- Yearly need: 3,000, one per motor.
- Job: the body tube of a fan-cooled servo motor. It holds the stator, takes its 79.7 Nm and passes 560 W to the air outside.
- Datum: front end face, on the motor's axis. The rear end face is at 185 mm.
- End shields: a 126 mm register, 9 long, enters each end. Its O-ring measures up to 127 across before it is squeezed.
- Shield screws: M5, reaching up to 13 mm in, at radius 67.5. Front: eight, at 30° and 60° in each quarter. Rear: four, at 30°, 150°, 210° and 330°.
- Stator: 125.14 to 125.25 across, from 32 to 148, shrunk in. At rated heat an aluminium bore outgrows it by 0.11.
- Mounting screws: four M10 with 20 mm washers on a 165 circle at 45°, put in from behind along the body.
- A hood covers the body from 124 on, 151 wide inside, 70.5 above and 75.5 below the axis. Cooling air runs between.

One section serves the whole length, so the tube is extruded in 6063. The eight screw ports come with the section and need only tapping.

The body is 140 mm across flats. A channel at each corner leaves about 11.8 mm from a mounting screw's centre to the wall, enough for its washer, and carries air under the hood. The wall there is about 5 mm.

The bore is 125 ± 0.02, so at least 0.12 mm of interference remains cold and 0.01 mm hot. That still gives 70,000 x 0.01/125 x 5/62.5 = 0.45 MPa, which holds about 190 Nm at a friction of 0.15. A 124 mm bore in front forms the stator's stop.

Each end opens to 127.8 mm and narrows to 126, so the O-ring is squeezed gradually. Four corners are turned to 160 mm over the last 50 mm. They are cut in one holding with the first bore and locate the tube while the other end is bored.

The part in FreeCAD (millimetres):

```python
"""Housing."""

import math
import FreeCAD as App
import Part
from FreeCAD import Vector

FRAME = 140
FLANGE_T = 18
TIE_R = 67.5
FRONT_TIES = [quarter + a for quarter in range(0, 360, 90) for a in (30, 60)]
REAR_TIES = [30, 150, 210, 330]
REGISTER_D = 126
REGISTER_L = 9
RING_LEAD_D, RING_LEAD_L = 127.8, 2.5  # a 20 degree mouth in the housing, for a ring that measures 127 at most
HOUSING_END_AT = 203
HOUSING_L = HOUSING_END_AT - FLANGE_T
HOUSING_QUARTER = [(FRAME / 2, 28.5, 5), (66.7, 44.3, 2), (46, 49, 2.5), (42.3, FRAME / 2, 2)]
HOUSING_STOP_D = 124
HOUSING_BORE_D = 125
PORT_D, PORT_TAP_L = 4.2, 16
LAND_D, LAND_L, LAND_RUN_OUT = 160, 50, (2, 8)  # four corners under the shroud are turned true to the bore, as the datum for its other half
STACK_AT = 50


def polar(radius, angle):
    return radius * math.cos(math.radians(angle)), radius * math.sin(math.radians(angle))


def mirrored(points):
    return [(-p[0], *p[1:]) for p in reversed(points)]


def both_sides(near):
    return [*near, *mirrored(near)]


def all_round(quarter):
    """A whole outline from its first quarter."""
    half = both_sides(quarter)
    return [*half, *[(-p[0], -p[1], *p[2:]) for p in half]]


def outline(points):
    """A face through corners (x, y, radius)."""
    corners = [Vector(x, y, 0) for x, y, _ in points]
    arcs = []
    for i, (_, _, radius) in enumerate(points):
        corner = corners[i]
        back = (corners[i - 1] - corner).normalize()
        ahead = (corners[(i + 1) % len(corners)] - corner).normalize()
        half_angle = back.getAngle(ahead) / 2
        setback = radius / math.tan(half_angle)
        middle = (back + ahead).normalize() * (radius / math.sin(half_angle) - radius)
        arcs.append((corner + back * setback, corner + middle, corner + ahead * setback))
    edges = []
    for arc, following in zip(arcs, [*arcs[1:], arcs[0]]):
        edges.append(Part.Arc(*arc).toShape())
        edges.append(Part.LineSegment(arc[2], following[0]).toShape())
    return Part.Face(Part.Wire(edges))


def half_section(*points):
    """A face of (radius, z) corners, to revolve about z."""
    return Part.Face(Part.makePolygon([Vector(r, 0, z) for r, z in [*points, points[0]]]))


def turned(section):
    return section.revolve(Vector(0, 0, 0), Vector(0, 0, 1), 360)


FRONT_TIE_HOLES = [polar(TIE_R, a) for a in FRONT_TIES]
REAR_TIE_HOLES = [polar(TIE_R, a) for a in REAR_TIES]

register, stop, bore, shoulder = REGISTER_D / 2, HOUSING_STOP_D / 2, HOUSING_BORE_D / 2, STACK_AT - FLANGE_T
depth, end = REGISTER_L + 1, HOUSING_L
housing = outline(all_round(HOUSING_QUARTER)).extrude(Vector(0, 0, HOUSING_L))
# A register at each end, and the stator's seat with its stop
housing = housing.cut(turned(half_section(
    (0, 0), (RING_LEAD_D / 2, 0), (register, RING_LEAD_L), (register, depth), (stop, depth + 1), (stop, shoulder), (bore, shoulder), (bore, end - depth - 1),
    (register, end - depth), (register, end - RING_LEAD_L), (RING_LEAD_D / 2, end), (0, end))))
land, (rise, run) = LAND_D / 2, LAND_RUN_OUT
housing = housing.cut(turned(half_section((land, end), (land, end - LAND_L), (land + rise, end - LAND_L - run), (land + rise, end))))
for x, y in FRONT_TIE_HOLES:
    housing = housing.cut(Part.makeCylinder(PORT_D / 2, HOUSING_L, Vector(x, y, 0)))
    housing = housing.cut(Part.makeCylinder(5 / 2, PORT_TAP_L, Vector(x, y, 0)))
for x, y in REAR_TIE_HOLES:
    housing = housing.cut(Part.makeCylinder(5 / 2, PORT_TAP_L, Vector(x, y, end - PORT_TAP_L)))

result = housing
Part.show(result)
```
